Users push an 8 mm glass thermometer through the roof of a heated bath and let go. Your part must hold it there at any depth, and let it slide when pulled by hand.

It sits in a rubber grommet that is already in the roof. Taking the grommet's top face as datum, its bore is 11 mm and runs 5 mm down; its head is 18 mm across. Below it is open space over the liquid. The part goes in from above by hand, must not come out with the thermometer, and may stand up to 20 mm above the datum.

Steam and glycol vapour reach it at up to 100 °C, and cold air at -15 °C. The only load is the thermometer's weight and the pull of a hand. 1,500 a year.

Gripping glass without cracking it needs something soft, and silicone stays soft from -15 to 100 °C in steam.

The grip is a bore that narrows from 7.8 to 7.6 mm over 10 mm of length. It squeezes the 8 mm glass by 0.2 to 0.4 mm, so the thermometer holds at any depth yet slides under a pull. Above it the bore opens to 12 mm, which guides the glass in.

Outside, an 11 mm stem fills the grommet. Below it a barb swells to 12 mm, just under the grommet's lower edge, and tapers to 10.4 mm at the tip so that a thumb can push it through. A 17.4 mm shoulder rests on the grommet's head, and the collar stands 16 mm above it.

It is pressed in a mould parted at the shoulder. The barb stands out only 0.5 mm a side, so the soft part pulls free of the mould without slides.

The part in OpenSCAD (millimetres):

```openscad
// Collar. Grips a thermometer of 8 mm in its stem, whose barb catches under the grommet.

$fn = 96;

COLLAR_H = 16;
COLLAR_STEM = 8;
RIM_R = 0.6;    // fillets of the top rim

// lean of the walls from the vertical, below the rim
outer_lean = atan2(8.7 - 8.5, COLLAR_H);
inner_lean = atan2(6.2 - 6, COLLAR_H - 3);

// distance from a corner of the rim to the start of its fillet
function setback(lean) = RIM_R / tan((90 + lean) / 2);

// points of a rim fillet about (x, COLLAR_H - RIM_R), from angle a to angle b
function rim_arc(x, a, b, steps = 16) = [
    for (i = [0 : steps])
        let (t = a + (b - a) * i / steps)
        [x + RIM_R * cos(t), COLLAR_H - RIM_R + RIM_R * sin(t)]
];

// A profile of (radius, z) revolved about z.
module turned(profile) {
    rotate_extrude()
        polygon(profile);
}

turned(concat(
    [
        [3.8, -COLLAR_STEM],
        [5.2, -COLLAR_STEM],
        [6, -5.8],
        [5.5, -5.3],
        [5.5, 0],
        [8.7, 0]
    ],
    rim_arc(8.5 - setback(outer_lean), outer_lean, 90),
    rim_arc(6.2 + setback(inner_lean), 90, 180 - inner_lean),
    [
        [6, 3],
        [3.9, 2]
    ]
));
```
